In a drumming robot's shoulder, a turntable on the torso swings the whole arm, and a second servo lifts it sideways. This piece joins the turntable to that second servo, and it shows.

- The servo's axis is parallel to the turntable's face, 34 mm from it, and crosses the turntable's axis.
- Turntable: an 8 mm spigot 2 mm high, with four M2 screws on a 15 mm circle.
- Servo: driven disc and idler disc face outward, 37 mm apart, with the turntable's axis midway between them; the idler can slide out 0.3. Each is 20 mm across with four M2 threads on a 15 mm circle and a 6 mm centre boss that stands 1 mm proud.
- It must slip over the finished arm's servo without springing.
- On the arm's side, stay within 15 mm of the servo's axis.
- Either servo stalls at 3.0 N m.
- Two a year, in a strong stage colour that survives handling.

A U-shaped fork fits the task, and at two pieces bent sheet is the quickest way to one: 5052-H32 aluminium, 3 mm thick, laser cut and folded twice with a 4 mm inner radius. This alloy bends that tightly without cracking. Purple anodising gives a colour that doesn't flake.

The prongs stand 37.3 mm apart inside, which uses the idler's 0.3 mm slide. A fold is good to about half a degree, or 0.4 mm at a prong's end, so each fork is trued by hand over a 37.2 mm block before it is anodised. The centre bosses measure 39 mm over both, so a closed hole would never go on. Each prong therefore has a 6.2 mm slot, open at its end, and the fork slides straight over.

Prongs are 22 mm wide with an 11 mm end radius, just over the 20 mm discs. A stalled servo bends the driven prong in its own plane: 3,000 / (3 x 22² / 6) = 12 MPa, and about 14 across its screw holes. Past the fold the same moment twists the base, which is the harder load: 3,000 / (0.305 x 22 x 3²) = 50 MPa in shear. The alloy yields in shear at about 90, 1.8 times as much. The tightest web, between slot and screw hole, is 1.1 mm.

The base has an 8.2 mm hole for the spigot and four 2.2 mm holes.

The part in build123d (millimetres):

```python
"""Shoulder fork."""

import math
from build123d import *

M2_HOLE = 2.2
FACE = 18.5  # from the servo's middle to its horn (the driven disc) and to its idler
HORN_PCD = 15
PILOT_HOLE = 6.2
HORN_HOLES = [(HORN_PCD / 2 * math.cos(math.radians(a)), HORN_PCD / 2 * math.sin(math.radians(a))) for a in (45, 135, 225, 315)]
END_R = 11
FORK_T = 3
FORK_BEND = 4
FORK_PLAY = 0.3  # at the idler, which slides out on its pin to meet the prong
SHOULDER_FORK = 34
HUB_SPIGOT_HOLE = 8.2
LOW = (Align.CENTER, Align.CENTER, Align.MIN)
CUT = Mode.SUBTRACT


def slab(x, y, z, mode=Mode.ADD):
    """A box between the limits x, y and z."""
    with Locations((sum(x) / 2, sum(y) / 2, sum(z) / 2)):
        Box(abs(x[1] - x[0]), abs(y[1] - y[0]), abs(z[1] - z[0]), mode=mode)


def bore(start, way, d, length, mode=CUT):
    """A round hole, or a boss, from start along way."""
    with Locations(Location(Plane(start, z_dir=way))):
        Cylinder(d / 2, length, align=LOW, mode=mode)


def fork(reach, base, inner_r, outer_r, screw_hole):
    """The servo's axis is y with its horn toward -y, and the base lies toward +z."""
    width = 2 * FACE + FORK_PLAY
    with BuildPart() as part:
        with BuildSketch(Plane.XZ.offset(-FORK_PLAY / 2)):
            Rectangle(2 * END_R, reach, align=(Align.CENTER, Align.MIN))
            Circle(END_R)
        extrude(amount=width / 2 + FORK_T, both=True)
        fillet(part.edges().filter_by(Axis.X).group_by(Axis.Z)[-1], outer_r)
        with BuildSketch(Plane.YZ):
            with Locations((FORK_PLAY / 2, reach - base)):
                RectangleRounded(width, 2 * reach, inner_r, align=(Align.CENTER, Align.MAX))
        extrude(amount=END_R, both=True, mode=CUT)
        for (x, z), d in [((0, 0), PILOT_HOLE)] + [(at, screw_hole) for at in HORN_HOLES]:
            bore((x, -FACE - FORK_T, z), (0, 1, 0), d, width + 2 * FORK_T)
    return part.part


reach = SHOULDER_FORK

with BuildPart() as part:
    add(fork(reach, FORK_T, FORK_BEND, FORK_BEND + FORK_T, M2_HOLE))
    slab((-PILOT_HOLE / 2, PILOT_HOLE / 2), (-2 * FACE, 2 * FACE), (-END_R, 0), CUT)  # way in for the horn's pilot
    for (x, y), d in [((0, 0), HUB_SPIGOT_HOLE)] + [(at, M2_HOLE) for at in HORN_HOLES]:
        bore((x, y, reach - FORK_T), (0, 0, 1), d, FORK_T)

result = part.part
```
